- Limits the swing of a sprung roller arm on a tracked carrier, both ways.
- Datum: the arm's outer face, z inward, in mm.
- The arm is 40 thick (z 0 to 40), with a curved slot 29.2 wide round the pin. On two of the eight, a rubber bush of 28.1 bore and 38 length fills a wider slot.
- A reamed aluminium sleeve, bore 25, holds the pin from z 42 to 168. Nothing supports it on the arm's outer side.
- At full bump half the laden vehicle stands on one roller: the arm presses the pin with 14 kN at z 20.
- Fitted from outside with the arm jacked up, and removable in the field with hand tools. It must not creep out.
- Mud and water; every kilogram saved helps.
- 480 a year.

The pin is a cantilever. The arm presses at z 20 mm and the sleeve's mouth is at 42 mm, so 14 kN acts on a lever of 22 mm: 308 N m. At the mouth the section is 25 mm outside and 20 mm inside, with a modulus of 910 mm³. That gives about 340 MPa, which calls for quenched and tempered 42CrMo4, with a yield near 750 MPa.

The 20 mm bore runs right through and takes out 0.43 kg a pin.

The nose is 28 mm across. It fits the slot and the rubber bush, and its shoulder meets the sleeve at 42 mm, which sets the depth. Behind the shoulder, 15 mm of the shank is 25.02 mm, a light drive fit. The rest is 24.92 mm and slides in freely.

A circlip groove beyond the sleeve stops creep. Before the pin comes out, the arm is jacked up again: its spring holds it against the pin, and would throw it down. With the clip off, a 24 mm drift then knocks the pin out from its inner end; one under 20 mm would slip into the bore. The pin is turned from bar and nickel plated against mud. The seat's 25.02 mm holds over the nickel, so it is turned smaller by twice the plating's thickness: 0.01 mm of nickel on top of 25.02 mm would double the interference.

The part in CadQuery (millimetres):

```python
"""Stop pin. Takes half of the laden vehicle on one roller. It is tapped in last, and comes out with a drift, both with the arm jacked up against its spring.
z runs inward from the arm's outer face."""

import cadquery as cq

PLAY = 0.2  # end float of pins and slides
RUNNING = 0.04
GROOVES = {25: (23.9, 1.3), 30: (28.6, 1.6), 32: (30.3, 1.6), 40: (37.5, 1.85)}  # DIN 471: diameter and width, by the shaft's diameter
HULL_Y = 550
BEAM_W = 80
BEAM_IN = HULL_Y - BEAM_W
THROUGH_Y = BEAM_IN - 3  # where the pieces that are welded through a beam begin
ARM_T, ARM_Y = 40, 590  # arms and axles lie within the belt's width
HANGER_T = 5
HANGER_Y = THROUGH_Y - HANGER_T  # the sleeve's inner end, from the vehicle's middle
STOP_D = 25
STOP_NOSE = 28
STOP_BORE = 20
STOP_GRIP, STOP_SEAT_L = 0.02, 15  # a light drive fit behind the pin's shoulder
STOP_SLEEVE_L = ARM_Y - 2 - HANGER_Y
STOP_CLIP_Z = ARM_Y + ARM_T - HANGER_Y + PLAY

shank_d, (groove, wide), shoulder, end = STOP_D - 2 * RUNNING, GROOVES[STOP_D], STOP_CLIP_Z - PLAY - STOP_SLEEVE_L, STOP_CLIP_Z + 5

# Half section from (diameter, z) corners, with 1 mm chamfers at both ends
corners = [
    (STOP_BORE, 0),
    (STOP_NOSE - 2, 0),
    (STOP_NOSE, 1),
    (STOP_NOSE, shoulder),
    (STOP_D + STOP_GRIP, shoulder),
    (STOP_D + STOP_GRIP, shoulder + STOP_SEAT_L),
    (shank_d, shoulder + STOP_SEAT_L + 1),
    (shank_d, STOP_CLIP_Z),
    (groove, STOP_CLIP_Z),
    (groove, STOP_CLIP_Z + wide),
    (shank_d, STOP_CLIP_Z + wide),
    (shank_d, end - 1),
    (shank_d - 2, end),
    (STOP_BORE, end),
]
pin = (
    cq.Workplane("XZ")
    .polyline([(d / 2, z) for d, z in corners])
    .close()
    .revolve(360, (0, 0), (0, 1))
)

result = pin
```
